On the robot's tail, a powered carriage shoves flat steel boxes along a tray floor, one behind the other. Each is 188 wide, 130 long and 24 high, with a 5 mm chamfer round its base. We need the piece between carriage and box. Take the carriage's middle as datum: its top is 36 mm long, 14 mm wide and 1 mm above the floor, with two M4 threads 10 mm before and behind the middle. The box's rear face is 65 mm ahead. Near the end of the 260 mm stroke the piece passes between two spring leaves that stick up through the floor, 120 mm apart. Push is 150 N, 200 at most. It's damp and dusty. Thirty a year.

An angle bent from one strip does the job: a foot on the carriage and an upright face against the box. The foot is 83 mm long, covers the whole carriage and carries the face forward to the box.

The width is 100 mm. That is wide enough to push the 188 mm box straight, and it leaves 10 mm a side between the spring leaves at the end of the stroke. The face rises 22 mm from the carriage's top, so it ends 1 mm below the box's lid and touches it well above the chamfer.

With 200 N at its top edge, the face bends at the foot: 200 × 19 / (100 × 3² / 6) = 25 MPa. S235 yields at 235 MPa, so 3 mm is strong enough. It is laser-cut with two 4.5 mm holes, bent once and zinc-plated, because paint would soon rub off against the boxes.

CAD program (build123d, mm):

```python
"""Pusher. It pushes toward +y; the carriage's middle is at y = 245, and z = 0 is the carriage's top. RELAY is the box."""

import math
from math import sin, tan
from build123d import *

CARRIAGE_Y = 245
CARRIAGE_L = 36
PUSHER_Y = 310
RELAY = (188, 130, 24)
PUSHER_X = 50
CLEARANCE = {3: 3.4, 4: 4.5, 5: 5.5, 6: 6.6, 8: 9, 10: 11, 12: 13.5}


def outline(points, plane=Plane.XY):
    """A face through corners (x, y), or (x, y, radius) where they are rounded."""
    corners, edges = [], []
    for before, here, after in zip(points[-1:] + points[:-1], points, points[1:] + points[:1]):
        p = Vector(*here[:2])
        if len(here) < 3 or not here[2]:
            corners.append([p])
            continue
        a, b = (Vector(*before[:2]) - p).normalized(), (Vector(*after[:2]) - p).normalized()
        half = math.acos(a.dot(b)) / 2
        corners.append([p + a * (here[2] / tan(half)), p + (a + b).normalized() * (here[2] / sin(half) - here[2]), p + b * (here[2] / tan(half))])
    for here, after in zip(corners, corners[1:] + corners[:1]):
        if len(here) == 3:
            edges.append(Edge.make_three_point_arc(*here))
        if (after[0] - here[-1]).length > 1e-6:
            edges.append(Edge.make_line(here[-1], after[0]))
    return facing(edges, plane)


def facing(edges, plane=Plane.XY):
    face = Face(Wire(edges))
    return plane.location * (face if face.normal_at().Z > 0 else -face)


def strip(points, t, r, plane=Plane.XY):
    """The section of bent sheet: points follow one face, the metal lies to their left, r is the inside radius."""
    ways = [(Vector(*b) - Vector(*a)).normalized() for a, b in zip(points, points[1:])]
    near, far = [], []
    for p, a, b in zip(points, ways[:1] + ways, ways + ways[-1:]):
        turn = a.cross(b).Z
        q = Vector(*p) + Vector(-a.Y - b.Y, a.X + b.X) * (t / (1 + a.dot(b)))
        radii = (0, 0) if abs(turn) < 1e-9 else (r + t, r) if turn > 0 else (r, r + t)
        near.append((*p, radii[0]))
        far.append((q.X, q.Y, radii[1]))
    return outline(near + far[::-1], plane)


def chamfered(points):
    """Corners (radius, z), or (radius, z, chamfer), as plain corners."""
    plain = []
    for before, here, after in zip(points[-1:] + points[:-1], points, points[1:] + points[:1]):
        for other in (before, after) if len(here) > 2 else (None,):
            share = here[2] / math.dist(here[:2], other[:2]) if other else 0
            plain.append(tuple(here[k] + share * ((other or here)[k] - here[k]) for k in (0, 1)))
    return plain


def half_section(points):
    return outline(chamfered(points), Plane.XZ)


def holes(points, d, z=0, depth=None, plane=Plane.XY):
    """Holes into the part being built, down from the plane: through, or blind with the drill's point."""
    with Locations(*(plane.location * Pos(x, y, z) for x, y in points)):
        if depth:
            add(Solid.revolve(half_section([(0, 0), (0, -depth - 0.3 * d), (d / 2, -depth), (d / 2, 0)]), 360, Axis.Z), mode=Mode.SUBTRACT)
        else:
            Hole(d / 2)


PUSHER_SCREWS = [(0, CARRIAGE_Y - 10), (0, CARRIAGE_Y + 10)]
PUSHER_T = 3

with BuildPart() as pusher:
    extrude(strip([(CARRIAGE_Y - CARRIAGE_L / 2, 0), (PUSHER_Y, 0), (PUSHER_Y, RELAY[2] - 2)], PUSHER_T, PUSHER_T, Plane.YZ), PUSHER_X, both=True)
    holes(PUSHER_SCREWS, CLEARANCE[4])

result = pusher.part
```
